At each end of a small underwater thruster this part closes the duct, holds the rotor's bearing and hangs the unit under a pool robot. Take the duct's end face and the rotor's axis as datum. The duct's mouth is 58.5 mm across, with four screw holes on a radius of 33.3 at 45 degrees, and a motor lead leaves at the top. The bearing ring is 45.4 mm across with a 4 mm key at the bottom; it ends 6 mm outside the face, and the rotor's bore is 33.6. The robot's flat underside lies 33 mm above the axis, with screw points 18 mm out from the face and 11 to each side. Duct and robot both take 2.9 mm tapping screws. Thrust is 1 N and the thruster weighs 0.17 kg. Bathers are near, so a 12 mm test finger must not reach the blades, yet water has to pass. The yearly need is 80,000, for treated water at 5 to 50 °C.

Bearing seat, finger guard and hanger all belong at the duct's end, so one ABS injection moulding does all three and serves either end.

A spigot enters the duct with 0.25 mm of play, and six small crush ribs take that up, which centres the rotor in its motor. The spigot is interrupted at the top for the lead. The bearing's seat tapers by 0.8 degrees, so the ring tightens as it is pressed home, and a notch takes its key.

Three upright bars at 10 mm pitch and one across them guard the bore. They are 1.9 wide, so the gaps are at most 8.2 mm, and 4 mm deep.

The hanging tab is 32 wide and 2.5 thick, with two gussets down to the bearing's housing. Thrust and weight are small, so it is sized as a sound moulding. A slide forms the tab's face and its two holes; everything else draws along the axis.

The model, in CadQuery:

```python
"""Thruster cover. Carries a bearing ring and the finger guard, and hangs the thruster under the robot's flat underside. z = 0 lies on the duct."""

import math
import cadquery as cq

WALL = 2.5
DRAFT = 1.0
FINE_DRAFT = 0.6
POD_Z = 65
CLEAR = 3.4
THRUSTER_Z = 32
BORE = 33.6
STATOR_OD, STATOR_HALF, DUCT_HALF, DUCT_WALL, LUG_R = 58, 7, 12, 2, 33.3
BEARING_OD = 45.4
BEARING_PRESS = 0.08
BEARING_END = 18
BEARING_KEY = 4
TAB_SCREW_X = 11
TAB_SCREW_Y = 30
BOND = 0.05
SPIGOT_PLAY, CRUSH_RIBS, CRUSH_D, CRUSH = 0.25, 6, 1.2, 0.04
GUARD_W, GUARD_H, GUARD_PITCH = 1.9, 4, 10
tan = lambda degrees: math.tan(math.radians(degrees))


def turned(profile):
    """A solid of revolution about z from corners (r, z)."""
    return cq.Workplane("XZ").polyline(profile).close().revolve(360, (0, 0, 0), (0, 1, 0))


LUGS = [(LUG_R * math.cos(math.radians(a)), LUG_R * math.sin(math.radians(a))) for a in (45, 135, 225, 315)]
TAB_Y = POD_Z - THRUSTER_Z
DUCT_MOUTH = STATOR_OD / 2 + BOND + (STATOR_HALF + DUCT_HALF) * tan(FINE_DRAFT)
BEARING_TAPER = tan(0.8)                                   # ring and seat have the same taper, and tighten as the ring meets its shoulder

seat, rim, end, screw = (BEARING_OD - BEARING_PRESS) / 2, STATOR_OD / 2, BEARING_END - DUCT_HALF, TAB_SCREW_Y - DUCT_HALF

cover = (
    cq.Workplane("XY")
    .circle(rim + DUCT_WALL + 0.2).extrude(WALL)
    .pushPoints(LUGS).circle(3.6).extrude(WALL)
    .pushPoints([(0, TAB_Y - 5)]).rect(2 * TAB_SCREW_X + 10, 10).extrude(WALL)
)
ring = turned([(0, -2), (seat + 2, -2), (seat + 2.1, 0), (seat + 2.1, WALL), (seat + 1.9, end + 2.2), (0, end + 2.2)])
cover = cover.union(ring.faces(">Z").edges("%CIRCLE").fillet(1.5))

# The spigot, which its crush ribs centre in the duct
spigot = turned([(rim - 1.6, 0), (rim - 1.5, -2), (rim - 0.3, -2), (DUCT_MOUTH - SPIGOT_PLAY, -1.4), (DUCT_MOUTH - SPIGOT_PLAY, 0)])
spigot = spigot.cut(cq.Workplane("XY", origin=(0, 0, -5)).box(8, 50, 5, centered=(True, False, False)))
rib = cq.Solid.makeCone(CRUSH_D / 2, CRUSH_D / 2 - 1.8 * tan(3), 1.8, cq.Vector(0, 0, 0), cq.Vector(0, 0, -1))
ribs = (
    cq.Workplane("XY")
    .polarArray(DUCT_MOUTH + CRUSH - CRUSH_D / 2, 0, 360, CRUSH_RIBS)
    .eachpoint(lambda loc: rib.moved(loc))
)
cover = cover.union(spigot).union(ribs)

cover = cover.cut(turned([
    (0, -2), (seat + 0.4, -2), (seat + (end + 1.4) * BEARING_TAPER, -1.4), (seat, end),
    (BORE / 2 + 0.4, end), (BORE / 2 + 1.2, end + 2.2), (0, end + 2.2),
]))
key = (
    cq.Workplane("XY", origin=(0, -seat - 1, -3))
    .rect(BEARING_KEY + 0.4 + 6 * tan(3), 6 + 6 * tan(3))
    .extrude(3, taper=3)
)
cover = cover.cut(key)

# The guard's bars
guard = cq.Workplane("XY", origin=(0, 0, end))
bars = (
    guard.pushPoints([(k * GUARD_PITCH, 0) for k in (-1, 0, 1)])
    .rect(GUARD_W, 2 * BORE)
    .extrude(GUARD_H, taper=DRAFT)
    .union(guard.rect(2 * BORE, GUARD_W).extrude(GUARD_H, taper=DRAFT))
)
disc = cq.Solid.makeCone(seat, seat - GUARD_H * tan(15), GUARD_H, cq.Vector(0, 0, end), cq.Vector(0, 0, 1))
cover = cover.union(bars.intersect(cq.Workplane(obj=disc)))

# The tab with its two gussets
lean = tan(FINE_DRAFT)
tab = (
    cq.Workplane("YZ")
    .polyline([(TAB_Y, 0), (TAB_Y, screw + 4.5), (TAB_Y - WALL + 4.5 * lean, screw + 4.5), (TAB_Y - WALL - screw * lean, 0)])
    .close()
    .extrude(20, both=True)
    .intersect(cq.Workplane("XY").rect(2 * TAB_SCREW_X + 10, 100).extrude(screw + 5, taper=DRAFT))
)
gusset = (
    cq.Workplane("YZ")
    .polyline([(TAB_Y - 1, 0), (TAB_Y - 1, screw + 2), (seat + 1, end), (seat + 1, 0)])
    .close()
    .extrude(10, both=True)
)
gussets = (
    cq.Workplane("XY")
    .pushPoints([(-4, 0), (4, 0)])
    .rect(1.7, 100)
    .extrude(screw + 5, taper=FINE_DRAFT)
    .intersect(gusset)
)
cover = cover.union(tab).union(gussets)

lug_holes = cq.Workplane("XY").pushPoints(LUGS).circle(CLEAR / 2).extrude(WALL)
tab_holes = (
    cq.Workplane("XZ", origin=(0, TAB_Y, 0))
    .pushPoints([(-TAB_SCREW_X, screw), (TAB_SCREW_X, screw)])
    .circle(CLEAR / 2)
    .extrude(4)
)
result = cover.cut(lug_holes).cut(tab_holes)
```
